The carriage under a robot arm is a welded steel box, and this is its rear wall, 150 a year. From the track's centreline and the floor, it joins a floor plate at 120 mm height, a top plate at 532 mm, and side walls, 10 mm thick, that butt against it; their outer faces stand 295 mm out up to 280 mm height and then flare by 19°. A track drive 460 mm wide and 248 mm high must pass through it for service, behind a removable cover; a bumper bar is screwed on at ±200 mm, 150 mm up, and a shelf with welding plant hangs by a 20 mm thick arm on four M16 × 35 screws of class 12.9 at (286, 506), (286, 447), (338, 452) and (320, 398) and two 16 mm dowels at (364, 508) and (284, 384), with up to 3,650 N m in the wall's plane.

The wall is flat and full of holes, so it is laser-cut from 15 mm S235 plate, drilled and tapped in a jig and then welded in. The core holes for M6 and M8, 5 and 6.8 mm across, are too narrow for the laser in this plate, so it only marks them for the drill. The two dowel holes are drilled and reamed after welding, through the shelf's arm and the wall together. It follows the box's outline and stands 8 mm proud of the side walls below the flare. A ledge of 2 mm would seat a fillet of only 2 mm leg, 1.4 mm in the throat, which is too thin for 10 mm walls. The 8 mm take a 4 mm throat, 5.7 mm in the leg, outside the box; up the flare the ledge is about 6 mm wide or more, and the same weld runs on to the top, clear of the shelf's holes.

The side wall's end covers just over half of the upper dowel hole from behind, and the rims of the M16 holes at (338, 452) and (320, 398). The reamer would have no room to run out, so after welding the dowel hole is drilled 10 mm on into the side wall. The screws end flush with the wall's inner face, at 20 + 15 = 35 mm, and one that is slightly too long would press on the side wall instead of clamping the arm. The side wall's designer is therefore asked for a step 4 mm wide, 3 mm deep and 20 mm long in its inner edge behind each of these two threads, ground before welding.

The service opening is 470 × 270 mm, 5 mm clear of the drive at each side and 11 mm above and below. It leaves 68 mm of plate at the narrowest side, 75 mm below and 67 mm above. Six M6 threads, 14 mm outside its edge, hold the cover.

The shelf decides the thickness. Its dowels stand 148 mm apart, so 3,650 N m puts 24.7 kN on each: 123 N/mm² of shear in the pin, and 24,700 / (16 × 15) = 103 N/mm² on the plate. The M16 screws thread straight into the wall, so no nuts are needed inside the box. Their 13 mm of full thread in S235 strips at about 13 mm × 44 mm²/mm × 216 N/mm² = 124 kN, and a class 12.9 screw at its full torque pulls 130 kN, so they are tightened only to 200 N m, as for class 8.8.

The model, in CadQuery:

```python
"""Riser back."""

import cadquery as cq

BASE_Z = 580
BED_HIGH = 40
BLOCK = (86, 170, 60)
FLOOR_THICK = 20
FLOOR_TOP = BED_HIGH + BLOCK[2] + FLOOR_THICK
PLATE_THICK, TOP_THICK = 25, 23
RISER_TOP = BASE_Z - PLATE_THICK
RISER_EAVES = RISER_TOP - TOP_THICK
RISER_HALF = 392
RISER_WAIST = 303  # 8 proud of the side walls, as a ledge for their outside weld
RISER_KNEE = 280
END_THICK = 15
SERVICE_WAY = (235, 195, 465)  # half width, z from and to: the track's drive goes in and out here
SERVICE_SCREWS = [(x, z) for x in (-200, 0, 200) for z in (SERVICE_WAY[1] - 14, SERVICE_WAY[2] + 14)]
WIPER = (580, 20, 30, 150)  # long, thick, high, z
WIPER_HOLES = [(-200, WIPER[3]), (200, WIPER[3])]
SHELF_ARM_BOLTS = [(286, 506), (286, 447), (338, 452), (320, 398)]
SHELF_ARM_DOWELS = [(364, 508), (284, 384)]  # made after welding; the first is drilled 10 on into the side wall, for the reamer
LARGE_DOWEL = (16, 40)

half_width, z_from, z_to = SERVICE_WAY
window = (
    cq.Workplane("XY")
    .box(2 * half_width, END_THICK, z_to - z_from, centered=(True, False, True))
    .edges("|Y")
    .fillet(14)
    .translate((0, 0, (z_from + z_to) / 2))
)

side = [(RISER_WAIST, FLOOR_TOP), (RISER_WAIST, RISER_KNEE), (RISER_HALF - 4, RISER_EAVES - 35), (RISER_HALF - 4, RISER_EAVES)]
end = (
    cq.Workplane("XZ")
    .polyline(side + [(-x, z) for x, z in side[::-1]])
    .close()
    .extrude(-END_THICK)
    .cut(window)
)

# The threads and the dowel holes all run through the plate.
for points, d in [(WIPER_HOLES, 8), (SHELF_ARM_BOLTS, 16), (SHELF_ARM_DOWELS, LARGE_DOWEL[0]), (SERVICE_SCREWS, 6)]:
    end = end.pushPoints(points).hole(d)

result = end
```
